Two cutting discs per mower each need a hub to join them to a motor shaft, 6,000 hubs a year. Heights start at the disc's upper face. The shaft is 8 mm in diameter with a 2 mm key, 8.5 mm long, that reaches 4.9 mm from the axis; it ends 0.5 mm up, and its shoulder is at 11 mm. An M4 screw from below, through the disc's centre, pulls disc and hub against that shoulder. The 2 mm disc also has three 4.5 mm holes on a 32 mm circle, for M4 x 8 screws from below. A guard lies 9 mm up, with a 24 mm hole round the shaft. Under it hang the heads of four motor screws, 7.6 mm across and 2.2 mm high, on a 38 mm circle. The drive gives 0.55 N m at peak and 3,000 rpm, and a lost blade pulls sideways with about 20 N. Wet grass reaches the hub.

Runout matters most at 3,000 rpm, so bore, foot and boss are turned from 6061 bar, which is light. It is left bare, so corrosion in wet grass has to be tested.

The hub is exactly 11 mm high. It fills the space between disc and shaft shoulder, and since the shaft stops short of the disc, the centre screw clamps the whole stack. The foot is a 40 mm flange, 5 mm thick, that supports the disc and takes three tapped M4 holes. It stays 4 mm under the guard and 1.8 mm under the motor screws' heads. The disc's screws stand 1 mm out of the foot, so their tips pass those heads with 0.8 mm. Above it the boss narrows to 20 mm and passes the guard's hole with 2 mm all round.

The bore is 8.02 mm, with a broached keyway. At peak torque the key carries 0.55 N m / 4 mm = 138 N, about 18 MPa on its side, which aluminium bears easily. The keyway runs right through, so the broach has a clear way out.

The part in FreeCAD (millimetres):

```python
"""Disc hub."""

import math

import FreeCAD as App
import Part
from FreeCAD import Vector

DISC_T = 2
GUARD_Z = 15
DISC_Z = 1
DISC_BOLTS_R = 16


def polar(r, angle):
    return r * math.cos(math.radians(angle)), r * math.sin(math.radians(angle))


def profile(*points):
    """A face through (radius, height), to be revolved."""
    corners = [Vector(r, 0, z) for r, z in points]
    return Part.Face(Part.makePolygon(corners + corners[:1]))


def slab(x0, x1, y0, y1, z0, z1):
    return Part.makeBox(x1 - x0, y1 - y0, z1 - z0, Vector(x0, y0, z0))


HUB_H, KEY = GUARD_Z - 1 - DISC_Z - DISC_T, (2, 5)  # the key's width, and the keyway's reach from the axis


def disc_hub_profile():
    return [(DISC_BOLTS_R + 4, 0), (DISC_BOLTS_R + 4, 5), (10, 5), (10, HUB_H - 0.5), (9.5, HUB_H)]


def disc_hub_holes():
    return [Part.makeCylinder(4 / 2, 5 + 2, Vector(*polar(DISC_BOLTS_R, 120 * k), -1)) for k in range(3)]


hub = profile((4.01, 0), *disc_hub_profile(), (4.01, HUB_H)).revolve(Vector(0, 0, 0), Vector(0, 0, 1), 360)
hub = hub.cut(slab(0, KEY[1], -KEY[0] / 2 - 0.01, KEY[0] / 2 + 0.01, 0, HUB_H))
hub = hub.cut(disc_hub_holes())

result = hub
Part.show(result)
```
